- Job: one of two posts at the rear of a bed-straddling farm carrier. It holds up the rear equipment carrier, the head of a lift column and the roof's hoop.
- Heights count from its foot, which stands on a welded plate. A bracing plate holds its front face up to 229 mm.
- Carrier: a 50 mm deep tube is welded to its back, with its top at 1045 mm.
- Lift column bracket at 972 mm: pushes forward with up to 1.9 kN.
- A 42.4 mm cross tube joins its inner side, centred at 1171 mm.
- Hoop: a 42.4 mm round leg comes down from above to 1029 mm. Two 10 mm bolts hold it, fore and aft, at 1074 and 1119 mm.
- Outdoors, in mud and rain.
- 80 a year.

The post must be stiff fore and aft and also receive a round leg from above. A 50 x 50 x 3 square tube does both: its 44 mm bore takes the 42.4 mm leg with 1.6 mm of play, so no separate socket is needed, and its flat faces suit the welded neighbours. The tube's inner weld seam can stand 1 mm or more into that bore and take up most of the play. The leg reaches 172 mm down, so the seam must be ground flush over the top 180 mm, and the bore tried with a piece of the leg's tube.

Above the bracing plate, 1.9 kN acts on a lever of 743 mm. That is 1.41 kN m on about 7800 mm³, or some 180 MPa, about half the yield of S355.

It is 1201 mm long, which ends it 9 mm above the cross tube. Two 10.5 mm holes pass fore and aft through both walls for the hoop's bolts. Everything else is welded on, so sawing, drilling and grinding the seam finish it before it is coated with its frame.

The part in build123d (millimetres):

```python
"""Upright."""

from build123d import *

TUBE = 42.4
LOWER_Z = 232
SILL_Z = LOWER_Z - TUBE / 2
SQUARE, SQUARE_WALL = 50, 3  # uprights and bars
UPRIGHT_TOP = 1412
HOOP_BOLT_Z = (1285, 1330)
Y = Vector(0, 1, 0)


def toward(point, way, across=None):
    """The place whose z points that way."""
    return Plane(point, x_dir=across, z_dir=way).location


def box_tube(width, height, wall, length):
    """A hollow section to EN 10219, along z from 0."""
    with BuildPart() as tube:
        with BuildSketch():
            RectangleRounded(width, height, 2 * wall)
            RectangleRounded(width - 2 * wall, height - 2 * wall, wall, mode=Mode.SUBTRACT)
        extrude(amount=length)
    return tube.part


with BuildPart() as upright:
    add(box_tube(SQUARE, SQUARE, SQUARE_WALL, UPRIGHT_TOP - SILL_Z))
    with Locations(*[toward((0, 0, z - SILL_Z), Y) for z in HOOP_BOLT_Z]):
        Hole(10.5 / 2)

result = upright.part
```
